A rising platform opens a powder doser by pushing up its acetal gear, which then turns on whatever lifts it. Design that support. Heights are from the platform's top, on the doser's axis.
- Platform 8 thick, with a bore of 32
- Gear 87 across; the flat underside of its web must be met at 15
- Its hub, 32 across, hangs down to 8
- From there a powder nozzle narrows from 27 to 16 across at -3, and goes on to -8; it must never be touched
- Push 21 N, turning at 105 rpm
- A pinion of tip radius 22.5 turns 63 away
- The powder falls into an open dish, 50 across, whose rim is at -23; on one side the platform ends 22 from the axis
- Wear dust must not fall with the powder
- One per machine, 30 a year

Acetal runs well on smooth steel, and rust must not get into the powder, so I turn the ring from free-cutting stainless.

A rim from 38 to 44 across rises to 15 and meets the web. It stands 3 outside the hub, and its outside is more than 18 from the pinion. Between its chamfers the top has about 260 mm², so 21 N presses with 0.08 MPa. At 0.23 m/s that is an easy load for acetal. Friction at 0.2 costs 0.2 x 21 x 0.0205 = 0.09 N m.

Inside the rim a ledge, 3 thick, runs in to a bore of 28. Dust from the inner edge of the rubbing faces drops on to it. From a plain ledge a jolt of the lift could shake that dust through the bore into the dish, so a lip round the bore, 1 thick, rises to 5. It clears the nozzle by 2 and the hub by 3. Dust from the outer edge could fall straight into the dish where the platform ends flush with the rim, for the dish reaches over 2 further out. So a flange, 3 thick and 56 across, runs round the rim and catches it, with a like lip at its edge. The flange reaches 3 beyond the dish, and stays more than 12 from the pinion. The bore clears the tapering nozzle by 3 at the ledge and by 6 further down.

Below, a spigot of 31.8 fills the platform's bore and leaves 0.1 all round for adhesive. The push is downward, so the flange above it carries the load.

CAD program (build123d, mm):

```python
"""Lifter ring."""

import math
from build123d import *

UPPER_Z = 1350
PILLAR = 200
PEDESTAL_Z = UPPER_Z + PILLAR
PEDESTAL_THICK = 8
SLEW_Z = PEDESTAL_Z + PEDESTAL_THICK
SLEW_HIGH = 34
TABLE_Z = SLEW_Z + SLEW_HIGH
DOSER_SEAT = 34
DOSER_Z = TABLE_Z - DOSER_SEAT
GATE_TEETH_Z = (7, 15)
PLATFORM_Z = 1542
PLATFORM_THICK = 8
PLATFORM_TOP = PLATFORM_Z + PLATFORM_THICK


def corners(points):
    """The edges (start, middle of an arc or None, end) of a closed outline. A third value rounds that corner or, if negative, chamfers it."""
    ends = []
    for before, here, after in zip(points[-1:] + points[:-1], points, points[1:] + points[:1]):
        p, size = Vector(here[:2]), here[2] if len(here) > 2 else 0
        a, b = (Vector(before[:2]) - p).normalized(), (Vector(after[:2]) - p).normalized()
        half = math.radians(a.get_angle(b)) / 2
        back = size / math.tan(half) if size > 0 else -size
        ends.append((p + a * back, p + (a + b).normalized() * (size / math.sin(half) - size) if size > 0 else None, p + b * back))
    edges = [edge for corner, following in zip(ends, ends[1:] + ends[:1]) for edge in (corner, (corner[2], None, following[0]))]
    return [edge for edge in edges if (edge[0] - edge[2]).length > 1e-4]


def outline(points, plane=Plane.XY):
    return plane * Face(Wire([Edge.make_line(a, b) if m is None else Edge.make_three_point_arc(a, m, b) for a, m, b in corners(points)]))


def turned(profile, mode=Mode.ADD):
    """A profile of (radius, z) points, revolved about z."""
    revolve(outline(profile, Plane.XZ), Axis.Z, mode=mode)


LIFTER_HIGH, LIFTER_SEAT, LIFTER_RIM, LIFTER_LEDGE = DOSER_Z + GATE_TEETH_Z[0] - PLATFORM_TOP, 32, (19, 22), (14, 3)
LIFTER_FLANGE, LIFTER_LIP = 28, (1, 5)  # the lips, so thick and so high, keep wear dust on flange and ledge
LIFTER = [  # bonded spigot, flange and its lip, rim, ledge and its lip
    (LIFTER_LEDGE[0], -PLATFORM_THICK), (LIFTER_SEAT / 2 - 0.1, -PLATFORM_THICK, -0.5), (LIFTER_SEAT / 2 - 0.1, 0), (LIFTER_FLANGE, 0), (LIFTER_FLANGE, LIFTER_LIP[1]),
    (LIFTER_FLANGE - LIFTER_LIP[0], LIFTER_LIP[1]), (LIFTER_FLANGE - LIFTER_LIP[0], LIFTER_LEDGE[1]), (LIFTER_RIM[1], LIFTER_LEDGE[1]), (LIFTER_RIM[1], LIFTER_HIGH, -0.5),
    (LIFTER_RIM[0], LIFTER_HIGH, -0.5), (LIFTER_RIM[0], LIFTER_LEDGE[1]), (LIFTER_LEDGE[0] + LIFTER_LIP[0], LIFTER_LEDGE[1]), (LIFTER_LEDGE[0] + LIFTER_LIP[0], LIFTER_LIP[1]),
    (LIFTER_LEDGE[0], LIFTER_LIP[1]),
]

with BuildPart() as p:
    turned(LIFTER)

result = p.part
```
